- Carries the turning of a robot's wrist joint from the reducer on one side to the hand that it swings.
- Datum: the joint's axis and the reducer's output face.
- Reducer output: a 166 mm round lip, with nine M10 threads on a 116 mm circle.
- Hand: a lug with its face in the same plane, 124 × 46 mm, its middle 133 mm from the axis. It has six M10 threads in two rows 20 mm apart, 26 mm from one to the next.
- Joint's zero: an index line on the reducer's case. At zero it lies a quarter turn from the lug, on the right as seen from outside with the lug down.
- Peak torque 2,000 N m, reversing. The hand's other side runs in a bearing on the same axis, so the two sides must line up.
- Nothing may stick out that could catch on sheet parts.
- 3,000 a year, in workshop air.

The two seats lie in one plane, so the part can be a flat plate: a disc of 178 mm over the reducer that narrows to a foot over the lug. I cast it in ductile iron, 28 mm thick, with 3° of draft and a rounded outer edge. At the foot's upper screw row it is about 133 mm wide, and 2,000 N m gives under 30 MPa there.

A 4 mm rim round the reducer's lip centres the plate. At the lug, screws alone would hold the torque only by friction, so two 12 mm dowels, 94 mm apart, take it in shear: 21 kN and 190 MPa each. Their holes are drilled and reamed together with the lug's after both parts are lined up on a mandrel, and the two stay a pair.

All fifteen M10 heads sink into 11 mm deep spot faces, 1 mm below the flat surface. The three spot faces next to the foot's end cut into the rounded edge, and there the heads lie about level with it. A V-groove on the rim marks the joint's zero.

The model, in CadQuery:

```python
"""Side arm. The joint, J5, turns about the y axis; the reducer's output face and the lug's face lie at y = 130, and the lug is toward -z."""

import cadquery as cq

CLEARANCE, SPOT_FACE = 11, 18  # M10
DRAFT = 1.5
PILOT_PLAY = 0.1
LEAD_IN = 0.8
CARRIER_LIP = 166
J5_MOUNT = 130
SCREW_GRIP = 17
TILT_LUG = ((0, -133), (124, 46), 34)  # middle, size, length
SIDE_ARM = [(-86, -20), (-62, -157), (62, -157), (86, -20)]
SIDE_ARM_CORNER = 16
SIDE_ARM_RADIUS, SIDE_ARM_THICK, SIDE_ARM_RIM = 89, 28, 4
LUG_DOWEL = (12, 40)  # two line the hand's bearings up and take J5's torque in shear: 21 kN and 190 MPa each at 2000 N m
MARK_LENGTH, MARK_DEPTH = 32, 1

rim = J5_MOUNT - SIDE_ARM_RIM
back = J5_MOUNT + SIDE_ARM_THICK
lug_z = TILT_LUG[0][1]

# The drafted skin, with its far edge rounded
outline = (
    cq.Sketch()
    .polygon(SIDE_ARM + SIDE_ARM[:1])
    .vertices("<Y")
    .fillet(SIDE_ARM_CORNER)
    .reset()
    .circle(SIDE_ARM_RADIUS)
    .clean()
)
skin = (
    cq.Workplane(cq.Plane(origin=(0, rim, 0), xDir=(-1, 0, 0), normal=(0, 1, 0)))
    .placeSketch(outline)
    .extrude(SIDE_ARM_THICK + SIDE_ARM_RIM, taper=2 * DRAFT)
    .faces(">Y")
    .edges()
    .fillet(10)
)

# Carrier pilot, with a lead-in
pilot_r = (CARRIER_LIP + PILOT_PLAY) / 2
carrier_pilot = (
    cq.Workplane("XY")
    .polyline([
        (0, J5_MOUNT),
        (pilot_r, J5_MOUNT),
        (pilot_r, rim + LEAD_IN),
        (pilot_r + LEAD_IN, rim),
        (0, rim),
    ])
    .close()
    .revolve(360, (0, 0, 0), (0, 1, 0))
)

# The milled foot, on the lug
foot = (
    cq.Workplane("XZ", origin=(0, J5_MOUNT, lug_z))
    .rect(TILT_LUG[1][0] + 76, TILT_LUG[1][1] + 10)
    .extrude(SIDE_ARM_RIM)
)

# A zero mark: a V-groove. At the axis' zero it lines up with the index line on the reducer's case.
mark_x = 0.6 - SIDE_ARM_RADIUS
j5_mark = (
    cq.Workplane("XZ", origin=(mark_x, J5_MOUNT + 10 + MARK_LENGTH / 2, 0))
    .polyline([(MARK_DEPTH, 0), (-2, MARK_DEPTH + 2), (-2, -MARK_DEPTH - 2)])
    .close()
    .extrude(MARK_LENGTH)
)

piece = skin.cut(carrier_pilot).cut(foot).cut(j5_mark)

# J5 carrier screws, side arm screws and dowels, all from the back
j5_back = cq.Workplane(cq.Plane(origin=(0, back, 0), xDir=(1, 0, 0), normal=(0, 1, 0)))
lug_back = cq.Workplane(cq.Plane(origin=(0, back, lug_z), xDir=(1, 0, 0), normal=(0, 1, 0)))

result = (
    piece
    .copyWorkplane(j5_back)
    .polarArray(116 / 2, 30, 360, 9)
    .cboreHole(CLEARANCE, SPOT_FACE, SIDE_ARM_THICK - SCREW_GRIP)
    .copyWorkplane(lug_back)
    .rarray(26, 20, 3, 2)
    .cboreHole(CLEARANCE, SPOT_FACE, SIDE_ARM_THICK - SCREW_GRIP)
    .copyWorkplane(lug_back)
    .pushPoints([(-47, 0), (47, 0)])
    .hole(LUG_DOWEL[0])
)
```
